- Closes the left end of a gantry beam, stops the head if it overruns, and holds the screw that tightens the belt.
- Datum: y from the machine's front edge, z above the bench, depth outward from the beam core's end.
- Core: M4 threads at (y 430, z 450), (516, 450), (523, 531).
- Sheet cover slid over it: inner faces at y 377.5 and 528.5, top 538.5, front corner radius 6.5; it ends at depth 10. M3 screws at mid-depth: z 445 and 524 in front, 465 and 510 behind.
- Columns end at z 432.
- Bumper with M4 stud: y 396, z 504.
- Grease nipples, 5 mm across, at y 407.5, z 453 and 520: their tips reach depth 0.7 when the head meets the bumper, and 3.7 when the bumper has given its 3 mm.
- M4 tightening screw: y 418, z 497.5, pulling 250 N at rest and up to 460 N with the motor stalled.
- Overrun: 7.2 kg at 600 mm/s; the bumper gives 3 mm.
- 200 a year.

An overrun carries ½ × 7.2 × 0.6² = 1.3 J. Over 3 mm of bumper that is a mean of 430 N. The bumper sits outside the triangle of the three M4 screws, so prying about doubles their pull, which they still hold easily. The thickness comes from the cover: it ends at 10 mm, and its M3 screws need threads in the plate's edge.

I mill it from 10 mm 6061 plate. The outline stays 0.4 mm inside the cover at front and rear, and its front corner has 7 mm radius against the cover's 6.5, so the sheet slides on without catching.

The inner face has a blind M4 thread for the bumper and two pockets, 9 mm wide and 4.5 deep, into which the nipples can run. From outside, the M4 heads sink 4.2 mm and lie just below the face. The tightening screw sits in an 11 mm bore, 6 deep, on 4 mm of metal, and can be reached with the cover on. The plate shows, so it is tumbled and coated white.

The part in build123d (millimetres):

```python
"""Left beam end. Its inner face lies at x = 0, and depth runs outward toward -x."""

import math
from collections import namedtuple
from build123d import *

SHEET = 1.5
COVER_PLAY = 0.4
BEAM_Y, BEAM_Z, BEAM_R, END_T = (376, 530), (432, 540), 8, 10
WEB_Y = 426
END_SCREWS = [(430, 450), (516, 450), (523, 531)]
COVER_SCREW_Z = (445, 524)
HEAD_X = -166
Guide = namedtuple("Guide", "size rail_h pitch m sink width height length under across along thread nipple")
G15 = Guide(15, 12.5, 60, 4, 5.3, 34, 24, 57, 4.5, 26, 26, 6, (18.5, 5, 5.7))
X_RAIL_Z = (453, 520)
TEETH = 20
BELT_PITCH = 3
TURN, BELTS = TEETH * BELT_PITCH, {"X": 1335, "Y": 1050, "Z": 639}  # 60 mm a turn
JACK_Y = 8.5
JACK_Z = 8
Drive = namedtuple("Drive", "plane span sensor clamp")
X_MOTOR_X = 315
X_DRIVE = Drive(Plane((X_MOTOR_X, WEB_Y, 489), (1, 0, 0), (0, -1, 0)), (BELTS["X"] - TURN) / 2, -43, HEAD_X - X_MOTOR_X)
X_BUMPER = (396, 504)
PITCH = {3: 0.5, 4: 0.7, 5: 0.8, 6: 1, 8: 1.25, 10: 1.5}
CLEAR = {3: 3.4, 4: 4.5, 5: 5.5, 6: 6.6, 10: 11}
COUNTERBORE = {3: 6.2, 4: 7.6, 5: 9.5}
UP, DOWN, RIGHT, LEFT, REAR, FRONT = (Vector(v) for v in [(0, 0, 1), (0, 0, -1), (1, 0, 0), (-1, 0, 0), (0, 1, 0), (0, -1, 0)])
CUT = Mode.SUBTRACT
STANDING = (Align.CENTER, Align.CENTER, Align.MIN)


def facing(at, way):
    return Plane(origin=at, z_dir=way).location


def across(x):
    return Plane.YZ.offset(x)


def outline(plane, corners):
    """A polygon; a third number rounds that corner."""
    with BuildSketch(plane) as sketch:
        with BuildLine():
            Polyline(*[c[:2] for c in corners], close=True)
        make_face()
        for corner in corners:
            if len(corner) == 3 and corner[2]:
                fillet(sketch.vertices().sort_by_distance((*corner[:2], 0))[0], corner[2])
    return sketch.sketch


def prism(plane, corners, amount, mode=Mode.ADD, taper=0):
    extrude(outline(plane, corners), abs(amount), dir=plane.z_dir * math.copysign(1, amount), taper=taper, mode=mode)


def rods(points, way, d, length, mode=Mode.ADD):
    with Locations(*[facing(p, way) for p in points]):
        Cylinder(d / 2, length, align=STANDING, mode=mode)


def holes(points, way, d, depth):
    rods(points, way, d, depth, CUT)


def tapped(points, way, m, depth):
    """Blind threads, with the core hole three pitches deeper."""
    holes(points, way, m, depth)
    holes(points, way, m - PITCH[m], depth + 3 * PITCH[m])


def counterbored(points, way, m, depth, sink):
    holes(points, way, CLEAR[m], depth)
    holes(points, way, COUNTERBORE[m], sink)


CORE_TOP, CORE_REAR = BEAM_Z[1] - SHEET, BEAM_Y[1] - SHEET - COVER_PLAY
END_SINK = 4.2


def cover_screw_heights(y):
    return COVER_SCREW_Z if y < WEB_Y else (465, 510)  # the rear ones


side = -1

front, outer = BEAM_Y[0] + SHEET + COVER_PLAY, side * END_T
with BuildPart() as p:
    prism(across(0), [(front, BEAM_Z[0]), (CORE_REAR, BEAM_Z[0]), (CORE_REAR, CORE_TOP, 2), (front, CORE_TOP, BEAM_R - 1)], outer)
    counterbored([(outer, y, z) for y, z in END_SCREWS], LEFT * side, 4, END_T, END_SINK)
    tapped([(0, *X_BUMPER)], RIGHT * side, 4, 5.5)
    holes([(0, WEB_Y - G15.nipple[0], z) for z in X_RAIL_Z], RIGHT * side, 9, 4.5)  # for the grease nipples
    for y, way in ((front, REAR), (CORE_REAR, FRONT)):
        tapped([(outer / 2, y, z) for z in cover_screw_heights(y)], way, 3, 8)
    if side < 0:
        jack = X_DRIVE.plane.from_local_coords((0, JACK_Y, JACK_Z))
        holes([(outer, jack.Y, jack.Z)], RIGHT, CLEAR[4], END_T)
        holes([(outer, jack.Y, jack.Z)], RIGHT, 11, 6)

result = p.part
```
